This is the right-hand body of folding binoculars. It holds two prisms and half of the hinge. Datum: hinge axis, with z = 0 midway along the hinge, z toward the eyes, x right, y up; mm.

- Light axes: objective (63.5, −26.2), middle (49.1, −7.7), eyepiece (33.3, −20).
- Rear prism 23.5 x 47, long face at z = 7, spanning objective and middle axes. Front prism 20 x 40, long face at z = 5, spanning middle and eyepiece axes. Their tilt is adjusted after assembly. A 0.4 mm spring clip presses on each prism's apex. A 2.2 mm tapping screw holds its foot, at (32.2, −2.3, −16.5) for the front prism and (67.8, −8.0, 32.0) for the rear.
- Two hinge bushes, M12 x 0.75, screw in from the ends. The mating half's 21 mm knuckles start at z = −21.3 and 21.6 and end at ±26.2. A greased 18 x 0.6 mm washer lies between each pair of knuckles.
- A 37 mm wheel turns between z = ±16.
- Swing: 26° each way, stopped against 6 N·m.
- End covers take 2.2 mm tapping screws: front (26.4, −6.8), (36, −37.5), (73, 0); rear (62, 1.5), (57, −43.5).
- Strap: 10 mm webbing at (60.5, −54), 100 N downward.
- A 1.2 mm grip skin lies flush.
- 100,000 a year.

Two prisms back to back suggest a box with a shelf across it. I mould it in ABS, with cores drawing from both ends and meeting at a 2 mm shelf between z = 5 and 7. Each prism gets a pocket with a 3 mm rim. The pocket floor is sunk 0.2 mm except for a ledge at one side, so an M2 screw through the wall can rock the prism.

The hinge arms are 10.2 mm deep, cored from outside to a 2.5 mm floor. Their inner knuckles run from z = ±16 to ±20.7 and are tapped after moulding, so both threads share one axis. Shoulders between 11 and 12.5 mm radius meet the other half and stop the swing: 6 N·m is about 510 N there, or 17 MPa over both arms.

The wall is recessed 1.2 mm for the grip, leaving 1.8 mm at the ends. The strap bar is 2.4 by 6 mm over an 11.2 mm slot. As a simple beam under 10 mm webbing it sees about 27 MPa at 100 N, which ABS carries.

CAD program (CadQuery, mm):

```python
"""Right housing."""

import cadquery as cq
from math import acos, atan2, copysign, cos, degrees, radians, sin, sqrt, tan

DRAFT = 0.7
WALL = 2
UP = cq.Vector(0, 0, 1)


def polar(r, angle):
    return cq.Vector(r * cos(radians(angle)), r * sin(radians(angle)), 0)


EYE = cq.Vector(33.3, -20, 0)  # eyepiece axis, from the hinge
PRISM_ANGLE = 38
FRONT_PRISM, REAR_PRISM = 20, 23.5  # width of each prism, and the step that it gives the beam
MIDDLE = EYE + polar(FRONT_PRISM, PRISM_ANGLE)
OBJECTIVE = MIDDLE + polar(REAR_PRISM, PRISM_ANGLE - 90)
SHELF_FRONT, SHELF_REAR = 5, 7
OPENINGS, ENTRY_D = ((EYE, 18), (MIDDLE, 19)), 23.4
APEX_FLAT, POST_OFFSET, POST_D, PILOT_D, PILOT_DEPTH = 1.5, 14.6, 4.4, 1.7, 8
POCKET_RIM, POCKET_PLAY, LEDGE, TILT_ROOM = 3, 0.3, 1.5, 0.2  # a prism rocks on a ledge until its bed of cement has set
GRUB_D = 2
GRUB_SINK = 9
GRUB_THREAD = 9
ACCESS_D = 3
CLIP_T = 0.4
CLIP_R = 1.6
CLIP_TAIL = 2.1
CLIP_LEAF = 11
CLIP_DOWN = 15
CLIP_DROP = CLIP_LEAF * sin(radians(CLIP_DOWN)) + (2 * CLIP_R + CLIP_T) * (1 - cos(radians(CLIP_DOWN)))
HALF, NOSE_R, TAPER = 27.7, 19.5, 0.033
BACK, BACK_R, BELLY, BELLY_R = cq.Vector(53, -17, 0), 30, cq.Vector(61.5, -27, 0), 26
SKIN, ROOM_INSET, LIP_INSET, LIP = 1.2, 3, 1.8, 1.5
ARM_IN, ARM_OUT, ARM_SPLIT = 16, 26.2, 21
ARM_ROOT, ARM_FOOT = cq.Vector(37.5, 7.6, 0), cq.Vector(14.5, -22, 0)
KNUCKLE_R, SHOULDER_R, FOLD = 10.5, 12.5, 26  # the halves swing FOLD each way: eye spacing 56 to 74
WINDOW_END, WINDOW_MID = 24.5, 29.5
LUG_X, LUG_SLOT, LUG_W, LUG_LENGTH = 60.5, 11, 16, 6  # for 10 mm webbing
GRIP_EDGE, GRIP_SLANT, GRIP_CORNER, TONGUE_END = 36.8, 0.03, 7, 31.5
FRONT_FACE = -32.2
FRONT_PLATE = 2.5
FRONT_SCREWS = cq.Vector(26.4, -6.8, 0), cq.Vector(36, -37.5, 0), cq.Vector(73, 0, 0)
REAR_SCREWS = cq.Vector(62, 1.5, 0), cq.Vector(57, -43.5, 0)
CAP_D = 63.5
FLOOR = OBJECTIVE.y - CAP_D / 2
LUG_EYE = cq.Vector(LUG_X, FLOOR + 4, 0)
BUSH_THREAD = 12
WASHER_T = 0.6
WASHER_D = 18
WASHER_RIM = 0.4
BUSH_SEAT = ARM_SPLIT - WASHER_T / 2


def lean(depth, draft=DRAFT):
    return abs(depth) * tan(radians(draft))


def turned(*outline):
    """A solid of revolution about Z from (diameter, z) corners."""
    return cq.Workplane("XZ").polyline([(d / 2, z) for d, z in outline]).close().revolve(360, (0, 0, 0), (0, 1, 0))


def peg(at, d, tip, root):
    """A drafted post or core pin, d across at its tip."""
    return turned((0, tip), (d, tip), (d + 2 * lean(root - tip), root), (0, root)).translate((*at, 0))


def circles(z):
    """Centre and radius of the housing's nose, belly and back at z."""
    return [(EYE + UP * z, NOSE_R)] + [
        (at + cq.Vector(-TAPER * z, 0, z), r - TAPER * z) for at, r in ((BELLY, BELLY_R), (BACK, BACK_R))
    ]


def bearing(way):
    return degrees(atan2(way.y, way.x))


def tangent_normals(rounds):
    """Bearings of the normals of the flats from each round to the next."""
    return [
        bearing(b - a) - degrees(acos((ra - rb) / (b - a).Length))
        for (a, ra), (b, rb) in zip(rounds, rounds[1:] + rounds[:1])
    ]


def contour(z, inset=0.0):
    """The housing's outline at z: round the nose, under the belly and over the back."""
    rounds, edges = circles(z), []
    pairs = list(zip(rounds, rounds[1:] + rounds[:1]))
    normals = tangent_normals(rounds)
    for ((a, ra), (b, rb)), start, end in zip(pairs, normals[-1:] + normals, normals):
        arc = [a + polar(ra - inset, start + (end - start) % 360 * share) for share in (0, 0.5, 1)]
        edges += [cq.Edge.makeThreePointArc(*arc), cq.Edge.makeLine(arc[2], b + polar(rb - inset, end))]
    return cq.Wire.assembleEdges(edges)


def section(z, inset=0.0):
    """The outline at z, ready to extrude."""
    return cq.Workplane(obj=contour(z, inset)).toPending()


def hull(inset, half=HALF):
    return cq.Workplane(obj=cq.Solid.makeLoft([contour(z, inset) for z in (-half, half)], True))


def recess(core, corner, depth, draft=DRAFT):
    """A drafted recess round a core outline, with its corners rounded at the mouth."""
    mouth = core.offset2D(corner)[0]
    bottom = core.offset2D(corner - lean(depth, draft))[0].translate(UP * depth)
    return cq.Workplane(obj=cq.Solid.makeLoft([mouth, bottom], True))


FRONT_SEAT = cq.Plane((EYE + MIDDLE) * 0.5 + UP * SHELF_FRONT, polar(-1, PRISM_ANGLE), (0, 0, -1))
REAR_SEAT = cq.Plane((MIDDLE + OBJECTIVE) * 0.5 + UP * SHELF_REAR, polar(1, PRISM_ANGLE - 90), (0, 0, 1))
SEATS = (FRONT_SEAT, FRONT_PRISM), (REAR_SEAT, REAR_PRISM)
POSTS = [seat.toWorldCoords((0, POST_OFFSET, width - APEX_FLAT + CLIP_DROP)) for seat, width in SEATS]
GRUBS = [
    cq.Plane(seat.toWorldCoords((0, width / 2, width - GRUB_SINK)), seat.xDir, seat.yDir) for seat, width in SEATS
]


def skin(proud):
    """The grip's wrap round the housing, clear of the silver frame, the arms and the lug."""
    end = ARM_OUT + 0.1
    side = (0, ARM_FOOT.y - 0.5, 0)
    panel = (
        cq.Workplane("XZ", origin=side)
        .polyline([(GRIP_EDGE + GRIP_SLANT * z, z) for z in (end, -end)] + [(90, -end), (90, end)])
        .close()
        .extrude(-50)
        .edges("|Y")
        .fillet(GRIP_CORNER)
    )
    tongue = cq.Workplane("XZ", origin=side).rect(2 * TONGUE_END, 2 * (ARM_IN - 0.3)).extrude(-50)
    frame = (
        cq.Workplane("XZ", origin=side)
        .rect(2 * (GRIP_EDGE + 2 * GRIP_CORNER), 2 * HALF)
        .extrude(-50)
        .cut(panel)
        .cut(tongue)
    )
    lug = cq.Workplane("XY", origin=(LUG_X, FLOOR, HALF)).box(LUG_W + 1, 30, 2 * (LUG_LENGTH + 0.5))
    return hull(-proud, ARM_OUT).cut(hull(SKIN)).cut(frame).cut(lug)


ARM = [(0, 0), polar(SHOULDER_R, FOLD / 2 - 90), ARM_FOOT, EYE, ARM_ROOT, polar(SHOULDER_R, 90 - FOLD / 2)]


def arm_pocket(z):
    """The core in a hinge arm's outer face."""
    core = (
        cq.Workplane("XY", origin=(0, 0, z))
        .polyline(ARM)
        .close()
        .offset2D(-WALL - 1)
        .extrude(-1)
        .cut(cq.Workplane("XY", origin=(0, 0, z)).circle(SHOULDER_R + 1.5).extrude(-1))
        .cut(section(z, -1.3).extrude(-1))
    )
    return recess(core.faces(">Z").wires().val(), 1, (ARM_IN + 2.5 - ARM_OUT) * z / ARM_OUT)


def shortest_way(tip):
    """Bearing of the shortest way from a point to the wall."""
    rounds = circles(tip.z)
    ways = tangent_normals(rounds) + [bearing(tip - at) for at, _ in rounds]
    return min(ways, key=lambda way: max((at - tip).dot(polar(1, way)) + r for at, r in rounds))


def screw_post(tip, rib, toward):
    """A screw post on the shelf, tied to the wall by a rib so wide, which runs toward the given bearing."""
    root = SHELF_FRONT + 1
    reach, grow = 3 * POST_D, 2 * lean(root - tip.z)
    post = (
        cq.Workplane(cq.Plane(tip, polar(1, toward), (0, 0, 1)))
        .center(reach / 2, 0)
        .slot2D(reach + rib, rib)
        .workplane(offset=root - tip.z)
        .slot2D(reach + rib + grow, rib + grow)
        .loft(ruled=True)
    )
    if rib < POST_D:
        post = post.union(peg((tip.x, tip.y), POST_D, tip.z, root))
    return post.intersect(hull(ROOM_INSET - 0.4, 2 * HALF))


housing = hull(0)
for end in (-1, 1):
    housing = housing.union(section(end * HALF, LIP_INSET).extrude(end * LIP))

# hinge arms, and the web between them with its arched window
for z in (ARM_IN, -ARM_OUT):
    housing = housing.union(
        cq.Workplane("XY", origin=(0, 0, z)).polyline(ARM).close().extrude(ARM_OUT - ARM_IN)
    )
window = (
    cq.Workplane("XZ")
    .moveTo(WINDOW_END, ARM_IN)
    .lineTo(0, ARM_IN)
    .lineTo(0, -ARM_IN)
    .lineTo(WINDOW_END, -ARM_IN)
    .threePointArc((WINDOW_MID, 0), (WINDOW_END, ARM_IN))
    .close()
    .extrude(-20)
)
web = (
    cq.Workplane("XY")
    .polyline([ARM[-1], ARM[-1] - cq.Vector(0, WALL, 0), ARM_ROOT - cq.Vector(0, WALL, 0), ARM_ROOT])
    .close()
    .extrude(ARM_IN, both=True)
    .cut(window)
)
housing = housing.union(web).cut(skin(0.5))
for z in (-ARM_OUT, ARM_OUT):
    housing = housing.cut(arm_pocket(z))

# strap lug
lug = (
    cq.Workplane("XY", origin=(LUG_X, FLOOR + 6, HALF))
    .rect(LUG_W, 12)
    .extrude(-LUG_LENGTH)
    .edges("|Z")
    .fillet(3)
)
lug_core = cq.Workplane("XY", origin=(LUG_EYE.x, LUG_EYE.y, HALF)).rect(LUG_SLOT + 0.2 - 2, 3.2 - 2).val()
housing = housing.union(lug).cut(recess(lug_core, 1, -LUG_LENGTH, draft=1))

# the rooms before and behind the shelf
front_room = cq.Solid.makeLoft([contour(SHELF_FRONT, ROOM_INSET + 0.5), contour(-HALF - LIP, ROOM_INSET)])
depth = SHELF_REAR - HALF - LIP
rear_room = cq.Solid.makeLoft(
    [
        contour(HALF + LIP, ROOM_INSET),
        contour(HALF + LIP, ROOM_INSET + lean(depth)).translate(UP * depth),
    ],
    True,
)
housing = housing.cut(cq.Workplane(obj=front_room)).cut(cq.Workplane(obj=rear_room))

# prism pockets: the screw holds the prism against the far rim, and the floor is sunk but for a ledge there
for seat, width in SEATS:
    across = width + POCKET_PLAY
    rim = (
        cq.Workplane(seat)
        .center(0, POCKET_PLAY / 2)
        .slot2D(width + across + 2.5, across + 2.5)
        .slot2D(width + across, across)
        .extrude(POCKET_RIM)
    )
    ledge = cq.Workplane(seat).center(0, -width / 2).rect(2 * width, 2 * LEDGE).extrude(-TILT_ROOM)
    sunk = (
        cq.Workplane(seat)
        .center(0, POCKET_PLAY / 2)
        .slot2D(width + across, across)
        .extrude(-TILT_ROOM)
        .cut(ledge)
    )
    housing = housing.union(rim).cut(sunk)
for at, d in OPENINGS:
    housing = housing.cut(
        cq.Workplane("XY", origin=(at.x, at.y, SHELF_REAR)).circle(d / 2).extrude(5, both=True)
    )
entry = turned(  # flared like the objective's beam
    (0, SHELF_REAR - 5), (ENTRY_D + 1.6, SHELF_REAR - 5), (ENTRY_D, SHELF_REAR), (0, SHELF_REAR)
)
housing = housing.cut(entry.translate((OBJECTIVE.x, OBJECTIVE.y, 0)))

# posts for the covers, and for the clips with a fence that keeps each from turning
tips = [(at + UP * (FRONT_FACE + FRONT_PLATE), POST_D) for at in FRONT_SCREWS]
tips += [(at + UP * HALF, 1.5) for at in REAR_SCREWS]
posts = [(tip, rib, shortest_way(tip)) for tip, rib in tips]
for tip, (seat, _) in zip(POSTS, SEATS):
    posts.append((tip, POST_D, bearing(seat.yDir)))
    fence = cq.Workplane(cq.Plane(tip + seat.yDir * (CLIP_TAIL + 0.1), seat.xDir, seat.zDir)).box(
        POST_D, 1.5, 2, centered=(True, False, True)
    )
    housing = housing.union(fence)
for tip, rib, toward in posts:
    pilot = peg((tip.x, tip.y), PILOT_D, tip.z - copysign(PILOT_DEPTH, tip.z), tip.z)
    housing = housing.union(screw_post(tip, rib, toward)).cut(pilot)

# the right housing has the inner knuckles, which are tapped
flank = sqrt(KNUCKLE_R**2 - 3**2)
for end in (-1, 1):
    knuckle = (
        cq.Workplane("XY", origin=(0, 0, end * ARM_IN))
        .moveTo(0, KNUCKLE_R)
        .threePointArc((-KNUCKLE_R, 0), (0, -KNUCKLE_R))
        .lineTo(3, -KNUCKLE_R)
        .lineTo(3, -flank)
        .threePointArc((KNUCKLE_R, 0), (3, flank))
        .lineTo(3, KNUCKLE_R)
        .close()
        .extrude(end * (BUSH_SEAT - ARM_IN))
    )
    housing = (
        housing.cut(peg((0, 0), 2 * KNUCKLE_R + 1, end * BUSH_SEAT, end * ARM_OUT))
        .union(knuckle)
        .cut(peg((0, 0), BUSH_THREAD - 1.5, end * ARM_IN, end * HALF))
    )
    # a bevel leads the wheel and its spring in, and a rim holds the greased washer until the other half is on
    bevel = turned(
        (WASHER_D + 0.4, end * ARM_IN),
        (2 * KNUCKLE_R + 0.6, end * ARM_IN),
        (2 * KNUCKLE_R + 0.6, end * (ARM_IN + 1)),
    ).cut(cq.Workplane("YZ", origin=(-3, 0, 0)).rect(2 * HALF, 2 * HALF).extrude(HALF))
    rim = (
        cq.Workplane("XY", origin=(0, 0, end * BUSH_SEAT))
        .circle(KNUCKLE_R)
        .circle((WASHER_D + 0.2) / 2)
        .extrude(end * WASHER_RIM)
    )
    housing = housing.cut(bevel).union(rim)

housing = housing.cut(cq.Workplane("XY").circle(BUSH_THREAD / 2).extrude(HALF, both=True))
grub_hole = turned(
    (0, 0), (GRUB_D, 0), (GRUB_D, GRUB_THREAD - 0.3), (ACCESS_D, GRUB_THREAD), (ACCESS_D, 14), (0, 14)
)
for grub in GRUBS:
    housing = housing.cut(cq.Workplane(obj=grub_hole.val().moved(cq.Location(grub))))

result = housing
```
